- Last gear and output shaft of a steering servo: 1.1 N m at stall, 61 N sideways at z = 20.4.
- Datum: its axis; z = 0 at the underside of the lower bearing.
- Bearings 6 x 10 x 3. Lower, z = 0 to 3: inner ring on a fixed post. Upper, z = 9.2 to 12.2: outer ring in the case.
- Driven by 12 teeth, module 0.4, shift +0.4, z = 1.9 to 6.5, centres 10.6, at 41:12.
- A wheel passes 3.56 mm from the axis, z = 6.5 to 8.7.
- Sensor shaft from below: 3 mm, flat 0.7 from the axis, z = 3 to 5; one position only. At mid-track the flat faces forward, away from the stop blocks.
- Fixed stop blocks from radius 5.2 outward, above z = 6.3, faces 1.1 mm behind the axis; contact at ±90 degrees.
- O-ring 6 x 1 at z = 12.2 to 13.4.
- Top at z = 18.7: 23-tooth spline, 5.9 across, M3 thread.
- Splashed outside. 20,000 yearly.

Stop, sensor key and spline must keep their angles to each other, and cutting them all from bar means many set-ups. Metal injection moulding in stainless 420 forms stop, key and spline together. The 41 teeth are hobbed afterwards, then the piece is hardened, and journal and bearing seat are ground.

The tooth force is 1100 / 8.2 = 134 N on a 4 mm face, some 300 MPa at the root, hence the hard steel.

The lower bearing sits inside the gear in a 9.99 mm seat. Its outer ring turns under the load, so it is pressed. The upper inner ring slips on a 5.99 mm journal, which the O-ring also uses. Below it the shoulder is 6.5 mm, clear of the passing wheel.

A 1 mm web joins rim and shaft and keeps the section thin for sintering. The lug is 2.2 mm wide and reaches 7.4 mm out, so it meets the blocks flat. The D-shaped keyway ends 1.1 mm below the tapped hole.

The part in build123d (millimetres):

```python
"""Output gear. Its z = 0 is the underside of the teeth, 2 mm above the brief's z = 0.
LOWER_BEARING_Z, UPPER_BEARING_Z, OUTPUT_Z, LUG_TOP and SHAFT_TOP are counted from 1.7 mm below the brief's z = 0."""

from math import acos, cos, pi, radians, sin, tan
from typing import NamedTuple
from build123d import *

BASE = (Align.CENTER, Align.CENTER, Align.MIN)
HANGING = (Align.CENTER, Align.CENTER, Align.MAX)
DRAFT = 0.6
LEAD_IN = 0.3
SPIGOT_PLAY = 0.05
GEAR_GAP = 0.3


class Teeth(NamedTuple):
    """Involute teeth; thinning is this gear's share of the backlash."""
    module: float
    count: int
    shift: float
    thinning: float = 0.02

    @property
    def tip_d(self):
        return self.module * (self.count + 2 + 2 * self.shift)

    @property
    def root_d(self):
        return self.module * (self.count - 2.5 + 2 * self.shift)


PRESSURE_ANGLE = 20
SHIFT = 0.4
CLOSE = 0.01
OUTPUT_WHEEL = Teeth(0.4, 41, -SHIFT, CLOSE)
BREAK = 0.1
OUTPUT_FACE = 4.0
BEARING_W = 3.0
LOWER_BEARING_Z, UPPER_BEARING_Z, OUTPUT_PLAY = 1.7, 10.9, 0.2
JOURNAL_D = 5.99
BEARING_SEAT_D = 9.99
SKIRT_D, SKIRT_H = 11.6, 2.0
OUTPUT_Z = LOWER_BEARING_Z + SKIRT_H
RELIEF_D, RELIEF_H, WEB_T, RIM_BORE = 8.6, 0.3, 1.0, 13.2
SHOULDER_D, KEYWAY_DEPTH = 6.5, 6.8
LUG_W, LUG_R, LUG_TOP = 2.2, 7.4, UPPER_BEARING_Z - GEAR_GAP
SPLINE_TEETH, SPLINE_D, SPLINE_ROOT_D, SPLINE_LAND, SPLINE_L, SHAFT_TOP = 23, 5.9, 5.3, 0.1, 4.2, 20.4
THREAD_D, THREAD_PITCH, THREAD_DEPTH, TAP_HOLE_DEPTH, MOUTH_D = 3.0, 0.5, 6.0, 7.5, 3.6
POT_SHAFT_D = 3.0
KEY_FLAT_X = 0.7
KEY_L = 2.0


def level(z):
    return Plane.XY.offset(z)


def flank(teeth, steps=4):
    """Radius and half angle along one involute flank, from its foot to its tip."""
    angle = radians(PRESSURE_ANGLE)
    base_r = teeth.module * teeth.count / 2 * cos(angle)
    half = (pi / 2 + 2 * teeth.shift * tan(angle) - teeth.thinning / teeth.module) / teeth.count + tan(angle) - angle
    start = max(base_r, teeth.root_d / 2)
    radii = [start + (teeth.tip_d / 2 - start) * (k / steps) ** 1.5 for k in range(steps + 1)]
    return [(r, half - tan(acos(base_r / r)) + acos(base_r / r)) for r in radii]


def polar(r, angle):
    return r * cos(angle), r * sin(angle)


def toothed(teeth):
    """A gear's outline, with a tooth on +X."""
    side, pitch = flank(teeth), 2 * pi / teeth.count
    (foot_r, foot), (tip_r, tip), root_r = side[0], side[-1], teeth.root_d / 2
    with BuildSketch() as sketch:
        with BuildLine():
            for at in (k * pitch for k in range(teeth.count)):
                for way in (-1, 1):
                    Spline([polar(r, at + way * a) for r, a in side])
                    if foot_r > root_r:
                        Line(polar(root_r, at + way * foot), polar(foot_r, at + way * foot))
                ThreePointArc(polar(tip_r, at - tip), polar(tip_r, at), polar(tip_r, at + tip))
                ThreePointArc(polar(root_r, at + foot), polar(root_r, at + pitch / 2), polar(root_r, at + pitch - foot))
        make_face()
    return sketch.sketch


def serration(over=0.0):
    """The corners of the 23-tooth servo spline, with a tooth on +X; over is added to both diameters."""
    pitch, land = 2 * pi / SPLINE_TEETH, SPLINE_LAND / SPLINE_D
    tooth = [(SPLINE_ROOT_D, land - pitch / 2), (SPLINE_D, -land), (SPLINE_D, land), (SPLINE_ROOT_D, pitch / 2 - land)]
    return [polar((d + over) / 2, k * pitch + angle) for k in range(SPLINE_TEETH) for d, angle in tooth]


def turned(points):
    """A solid of revolution about Z from (diameter, height) corners."""
    with BuildPart() as part:
        with BuildSketch(Plane.XZ):
            Polygon(*[(d / 2, z) for d, z in points], align=None)
        revolve(axis=Axis.Z)
    return part.part


def seat(d, z, depth, way=1):
    """A round seat with a lead-in at its mouth, which is at z; way is the way into it."""
    return turned([(0, z), (d + 2 * LEAD_IN, z), (d, z + way * LEAD_IN), (d, z + way * depth), (0, z + way * depth)])


SHOULDER_TOP = UPPER_BEARING_Z - OUTPUT_PLAY - OUTPUT_Z
OUTPUT_TOP = SHAFT_TOP - OUTPUT_Z
SPLINE_FOOT = OUTPUT_TOP - SPLINE_L
SEAT_FLOOR = BEARING_W - SKIRT_H
WEB_Z = SEAT_FLOOR + RELIEF_H
WEB_TOP = WEB_Z + WEB_T


def keyway():
    """The D-shaped hole for the potentiometer's shaft; its flat faces the stop lug."""
    with BuildSketch() as sketch:
        Circle(POT_SHAFT_D / 2 + SPIGOT_PLAY)
        split(bisect_by=Plane.YZ.offset(KEY_FLAT_X), keep=Keep.BOTTOM)
    return sketch.sketch


def output_top(rim, stock=0.0):
    """The output gear as its upper mould half forms it: rim, pocket, stop lug, shaft and spline; stock is left a side on the journal."""
    lean, journal_d = tan(radians(DRAFT)), JOURNAL_D + 2 * stock
    shaft = turned([(0, WEB_TOP), (SHOULDER_D + 2 * lean * (SHOULDER_TOP - WEB_TOP), WEB_TOP), (SHOULDER_D, SHOULDER_TOP), (journal_d, SHOULDER_TOP),
                    (journal_d, SPLINE_FOOT - LEAD_IN), (SPLINE_D, SPLINE_FOOT), (0, SPLINE_FOOT)])
    lead_in = turned([(SPLINE_ROOT_D + BREAK, OUTPUT_TOP), (SHOULDER_D, OUTPUT_TOP), (SHOULDER_D, OUTPUT_TOP - (SHOULDER_D - SPLINE_ROOT_D - BREAK) / 2)])
    with BuildPart() as part:
        extrude(rim, amount=OUTPUT_FACE)
        with BuildSketch(level(OUTPUT_FACE)):
            Circle(RIM_BORE / 2)
        extrude(amount=WEB_TOP - OUTPUT_FACE, taper=DRAFT, mode=Mode.SUBTRACT)
        with BuildSketch(level(WEB_TOP)):
            Rectangle(LUG_R, LUG_W + 2 * lean * (OUTPUT_FACE + GEAR_GAP - WEB_TOP), align=(Align.MIN, Align.CENTER))
        extrude(amount=LUG_TOP - OUTPUT_Z - WEB_TOP, taper=DRAFT)
        add(shaft)
        with BuildSketch(level(SPLINE_FOOT)):
            Polygon(*serration(), align=None)
        extrude(amount=SPLINE_L)
        add(lead_in, mode=Mode.SUBTRACT)
        with Locations((0, 0, OUTPUT_TOP)):
            CounterSinkHole((THREAD_D - THREAD_PITCH) / 2, MOUTH_D / 2, TAP_HOLE_DEPTH, 90)
    return part.part


def output_body(top, stock=0.0):
    """With what the lower half forms: skirt, bearing seat and keyway; stock is left a side in the seat."""
    tip_d, key = OUTPUT_WHEEL.tip_d, keyway()
    tip_bevel = turned([(tip_d - 2 * LEAD_IN, 0), (tip_d + 2 * LEAD_IN, 0), (tip_d + 2 * LEAD_IN, 2 * LEAD_IN)])
    bearing_seat = seat(BEARING_SEAT_D - 2 * stock, -SKIRT_H, BEARING_W)
    with BuildPart() as part:
        add(top)
        add(tip_bevel, mode=Mode.SUBTRACT)
        Cylinder(RIM_BORE / 2, WEB_Z, align=BASE, mode=Mode.SUBTRACT)
        with Locations((0, 0, WEB_Z)):
            Cylinder(SKIRT_D / 2, WEB_Z + SKIRT_H, align=HANGING)
            Cylinder(RELIEF_D / 2, RELIEF_H, align=HANGING, mode=Mode.SUBTRACT)
        add(bearing_seat, mode=Mode.SUBTRACT)
        with BuildSketch(level(WEB_Z)):
            add(key)
        extrude(amount=KEY_L, mode=Mode.SUBTRACT)
        with BuildSketch(level(WEB_Z + KEY_L)):
            add(key)
        extrude(amount=KEYWAY_DEPTH - KEY_L, taper=DRAFT, mode=Mode.SUBTRACT)
        chamfer(part.faces().filter_by(Plane.XY).filter_by_position(Axis.Z, WEB_Z, WEB_Z).sort_by(lambda f: f.outer_wire().length)[0].inner_wires()[0].edges(), LEAD_IN)
    return part.part


body = output_body(output_top(toothed(OUTPUT_WHEEL)))
with BuildPart() as part:
    add(body)
    with Locations((0, 0, OUTPUT_TOP)):
        Hole(THREAD_D / 2, THREAD_DEPTH)

result = part.part
```
